Two sliding shutters close a stocker's load ports side by side, each guided only along its outer edge by a unit that bears 30 N m, and something has to back their free edges where they meet when a hand leans there with 80 N, 575 mm from the guide. With x = 0 midway between the shutters, y = 0 on their backs and z from the floor, the edges are 4 mm apart, the shutters' folded flanges begin at x = ±18, the edges sweep z = 340 to 1292, and painted steel frame rails run below z = 110 and above z = 1300, both spanning at least y = -6 to 24. The shutters must not rub in normal running; 24 a year.

80 N at 575 mm is 46 N m, more than the guide bears, so the free edges need a stop over their whole stroke. The simplest is one upright bar between the two rails, which serves both shutters.

I take flat bar of 30 x 10 in S235, sawn to 1190 mm and welded to both rails. Its 30 mm width leaves 3 mm to the flanges on each side and laps each edge by 13. It stands 1 mm behind the shutters, so they run free and touch it only when pushed. That takes a straight bar: rolled flat may bow by 0.4%, which is 4.8 mm over this length, so it is straightened to 0.5 mm before welding and checked again after it.

With welded ends, 80 N at mid-height gives 80 x 1190 / 8 = 12 N m, or 24 MPa, and the bar yields 1.3 mm. A 6 mm bar would yield 6 mm and let the shutter strain its guide. There is nothing to drill, and it is powder-coated with the frame.

The part in CadQuery (millimetres):

```python
"""Shutter guide. Its origin, in the middle of the foot's edge toward the shutters, lies at x = 0, y = 1, z = 110 of the brief."""

import cadquery as cq

BASE = 60  # underside of the frame
TUBE = 50
OPENING_TOP = 1298

FRONT_HOOK_Z = OPENING_TOP + 27
SHUTTER_GUIDE_Z, SHUTTER_GUIDE_W = BASE + TUBE, 30  # it backs both free edges over their whole stroke

bar = cq.Workplane("XY").box(
    SHUTTER_GUIDE_W,
    10,
    FRONT_HOOK_Z - TUBE / 2 - SHUTTER_GUIDE_Z,
    centered=(True, False, False),
)

result = bar
```
